An animatronic dinosaur's torso hangs on two parallel rails, and a short upright over the hips props two stays that stiffen them. It stands on the flat top of a 40 mm square cross tube and rises square to the rails. Taking the middle of that top face as datum, a 30 mm square stay meets the front of the upright 294 mm up, sloping down and forward at 24° to the rails. Another meets its back 296 mm up, sloping down and backward at 8°. Allow for each stay pulling along the rails with 4 kN, in opposite directions. The frame is of steel and sits in damp air under the skin. We need 40 a year.

The two pulls cancel along the rails because the stays meet almost opposite each other. What remains is a push down the upright: 4 kN × (tan 24° + tan 8°) = 2.3 kN.

A 30 × 30 × 2 mm box tube in S355 has about 217 mm² of section, so it carries that at 11 MPa. Strength doesn't set the size; the joints do. The tube is as wide as the stays, so their side walls bear over its own and not on the thin face between them. Its corners are rounded to 3 mm, which leaves 24 mm of flat, so the weld down each side of a stay has to fill the groove over the corner. The 40 mm cross tube is rounded alike, so of the 5 mm that the upright leaves at front and back only 2 mm are flat. A fillet weld with 3 mm legs still fits: it runs 1 mm onto the curve, which has dropped by only 0.2 mm there.

I make the tube 320 mm long. The rear stay's cut end reaches highest, 15 mm above its centre line, to about 311 mm, so some 9 mm of face remains above for the top weld.

Both ends are sawn square, since the upright stands square on its seat. The tube needs no holes: it is sawn, and then capped.

The cross tube closes its foot, so with an open top it would stand like a cup 320 mm deep and rust from inside with whatever drips or condenses into it. A steel cap of 28 × 28 × 3 mm is therefore welded all round onto the top, which brings the mast to 323 mm, and the foot is welded all round too. The cap's corners are rounded to 2 mm, so that a ledge 1 mm wide is left for its weld all the way round. The outside is painted with the frame.

CAD program (build123d, mm):

```python
"""Mast, lying along x: the origin is the middle of its foot, on the cross tube's top, and x runs up the mast."""

import math
from collections import namedtuple
from build123d import *

Tube = namedtuple("Tube", "section length bevels holes", defaults=((0, 0), ()))  # along x; holes: x, axis, diameter, walls
STAY_BOX = (30, 30, 2)
MAST = Tube(STAY_BOX, 320)
CAP_T = 3  # the cap keeps water out of the tube


def rod(start, way, length, d):
    return Solid.make_cylinder(d / 2, length, Plane(Vector(start), z_dir=way))


spec = MAST

wide, high, wall = spec.section
with BuildPart() as piece:
    with BuildSketch(Plane.YZ.offset(-high)):
        RectangleRounded(wide, high, 1.5 * wall)
        RectangleRounded(wide - 2 * wall, high - 2 * wall, 0.5 * wall, mode=Mode.SUBTRACT)
    extrude(amount=spec.length + 2 * high)
    for x, bevel, keep in zip((0, spec.length), spec.bevels, (Keep.TOP, Keep.BOTTOM)):
        split(bisect_by=Plane((x, 0, 0), z_dir=(1, 0, -math.tan(math.radians(bevel)))), keep=keep)
    for x, axis, d, walls in spec.holes:
        way = Vector(0, axis == "Y", axis == "Z")
        add(rod(Vector(x, 0, 0) + way * 50, -way, 50 * walls, d), mode=Mode.SUBTRACT)
    with BuildSketch(Plane.YZ.offset(spec.length)):  # the cap ends halfway across the walls, which leaves a ledge for its weld
        RectangleRounded(wide - wall, high - wall, wall)
    extrude(amount=CAP_T)

result = piece.part
```
